Please design the insulating plug housing of a 400 A tap-off box, 2,000 a year. Measure from the middle of the trunking's four bars and the outside of the box's 1.2 mm back.

- Bars: level, 6 mm thick, 45 mm pitch, edges 17 mm behind the back; 60 mm is free there.
- Trunking hole for a 14 mm pin: 29 mm right. The pin enters first and refuses an upside-down box.
- Back: opening 40 x 172 mm, plus a 16 mm high notch to 37 mm right. M5 studs 12 left and 24 right, 104 up and down. An earth bar starts 40 mm right.
- Each pole, loaded from the front: jaws 30 mm wide and 24 high, reaching 33 mm behind the back; M8 joint 40 mm in front, up to 18.5 mm off the pole's middle, with tails to 52 mm.
- Each link needs a screwed support 75 mm in front, 24 left of and 23.5 above its pole.

Air 50 °C, impulse 6.8 kV.

Four insulated rooms, a pilot pin and four link supports are wanted in one piece, so I mould it from flame-retardant, glass-filled PA6. Everything draws forward or backward from a 3 mm flange, mostly with 1° of draft, so a two-part tool is enough.

Behind the flange, a tower round each pair of jaws reaches 36 mm past the back. Its slot is 8 mm wide at the root and 12 at the mouth, to catch a 6 mm bar, and runs 4 mm deeper than the bar's edge. It is open at both sides because the bars run on.

The pin projects 46 mm, so it leads the towers by 10. Being off the middle, it finds no hole if the box is upside down.

In front, a collar reaches 54 mm, just past the jaws' tails, with a wall between neighbouring joints. The link supports are bored from behind, which keeps their walls near 2.5 mm instead of leaving thick lumps that sink.

CAD program (FreeCAD, mm):

```python
"""Plug housing."""

import math

import FreeCAD as App
import Part
from FreeCAD import Vector

SHEET = 1.2
STUD = 5  # flush clinch studs in the back: M5 needs a sheet of 1.0, and the powder coat seals their heads
KNOB_Z = 241
PITCH = 45
BAR_W = 30
NECK = 25
PAD_H = 25
SEAT = 50
PAD = SEAT + PAD_H
POLES = [KNOB_Z + k * PITCH for k in (-2, -1, 0, 1)]  # N, L1, L2, L3
LINK_RISE, WALL, DRAFT = 26, 2.5, 1
PLUG_Z = sum(POLES) / 4 - LINK_RISE
WAYS = [z - LINK_RISE - PLUG_Z for z in POLES]
BASE_T, COLLAR, NOSE, SLOT_END, SLOT_W, POCKET_W, TOWER = 3, 54, 36, 13, 8, 35, (33, 30)
KEY_X, KEY_D, KEY_L, BOSS_X, BOSS_Z, BOSS_D = 29, 14, 46, -24, LINK_RISE - (BAR_W - NECK) / 2, 13
BOSSES, BOSS_HOLE = [(BOSS_X, z + BOSS_Z) for z in WAYS], 15
PLUG_BASE, PLUG_STUDS = (-36, 39, 228), [(x, z) for x in (-12, 24) for z in (-104, 104)]


# The housing is drawn lying on its back, with its depth along z, and stood up at the end.


def rounded_rectangle(width, length, radius, place, level):
    x, y = place
    a, b = width / 2 - radius, length / 2 - radius
    arcs = [Part.makeCircle(radius, Vector(x + u, y + v, level), Vector(0, 0, 1), 90 * k, 90 * k + 90)
            for k, (u, v) in enumerate([(a, b), (-a, b), (-a, -b), (a, -b)])]
    edges = []
    for arc, following in zip(arcs, arcs[1:] + arcs[:1]):
        edges += [arc, Part.makeLine(arc.Vertexes[-1].Point, following.Vertexes[0].Point)]
    return Part.Wire(edges)


def block(width, length, radius, place, level, height, draft=DRAFT):
    """Rounded block that narrows from its level; a negative height goes down."""
    inset = abs(height) * math.tan(math.radians(draft))
    return Part.makeLoft([
        rounded_rectangle(width, length, radius, place, level),
        rounded_rectangle(width - 2 * inset, length - 2 * inset, radius - inset, place, level + height),
    ], True, True)


def pin(radius, place, level, height, draft=DRAFT):
    """Round pin that narrows from its level; a negative height goes down."""
    inset = abs(height) * math.tan(math.radians(draft))
    return Part.makeCone(radius, radius - inset, abs(height), Vector(*place, level), Vector(0, 0, height))


def holes(level, d, places, reach=12):
    return [Part.makeCylinder(d / 2, 2 * reach, Vector(x, y, level - reach)) for x, y in places]


def plug_hollows():
    """What opens to the inside (the poles' rooms, the pin's bore) and to the trunking (the bars' slots, the bosses' bores)."""
    wall, ways = SHEET + BASE_T, [(0, z) for z in WAYS]
    rooms = [block(POCKET_W, PITCH - WALL, 1.5, way, COLLAR, wall - COLLAR) for way in ways]
    rooms += [block(*TOWER, 1.5, way, wall, WALL - NOSE - wall) for way in ways]
    rooms.append(pin(KEY_D / 2 - WALL, (KEY_X, 0), wall, 4 - KEY_L - wall))

    side = [(SLOT_END, SLOT_W / 2), (NOSE - 2, SLOT_W / 2 + 0.5), (NOSE, SLOT_W / 2 + 2)]
    outline = side + [(y, -z) for y, z in side[::-1]]
    reach = TOWER[0] / 2 + WALL + 1
    slots = []
    for way in WAYS:
        points = [Vector(-reach, way + z, -y) for y, z in outline]
        profile = Part.Face(Part.makePolygon(points + points[:1]))
        slots.append(profile.extrude(Vector(2 * reach, 0, 0)))
    slots += [pin(BOSS_D / 2 - WALL, boss, SHEET, PAD - BOSS_HOLE - 2 * WALL) for boss in BOSSES]
    return rooms, slots


left, right, length = PLUG_BASE
back, base = SHEET, SHEET + BASE_T
plate = block(right - left, length, 6, ((left + right) / 2, 0), back, BASE_T, 2)
# collar round the bolted joints
collar = block(POCKET_W + 2 * WALL + 1, 4 * PITCH + WALL + 1, 4, (0, 0), base, COLLAR - base)
# bosses for the links' screws
bosses = [pin(BOSS_D / 2, boss, base, PAD - base) for boss in BOSSES]
# a tower for each pair of jaws
towers = [block(TOWER[0] + 2 * WALL, TOWER[1] + 2 * WALL, 4, (0, z), back, -NOSE - SHEET) for z in WAYS]
# the pilot enters first and fixes polarity
key = pin(KEY_D / 2, (KEY_X, 0), back, -KEY_L - SHEET)
key = key.makeChamfer(3, [e for e in key.Edges if e.BoundBox.ZMax < -KEY_L + 0.01])

housing = plate.multiFuse([collar, *bosses, *towers, key]).removeSplitter()
roots = [edge for level in (back, base) for face in housing.Faces
         if face.BoundBox.ZLength < 0.01 and abs(face.CenterOfMass.z - level) < 0.01
         for wire in face.Wires if not wire.isSame(face.OuterWire) for edge in wire.Edges]
housing = housing.makeFillet(0.8, roots)
for hollow in plug_hollows():
    housing = housing.cut(hollow)
housing = housing.cut([pin(4 / 2, boss, PAD, -BOSS_HOLE, DRAFT / 2) for boss in BOSSES])
housing = housing.cut(holes(back, STUD + 0.5, PLUG_STUDS)).removeSplitter()

result = housing.rotated(Vector(0, 0, 0), Vector(1, 0, 0), 90)
Part.show(result)
```
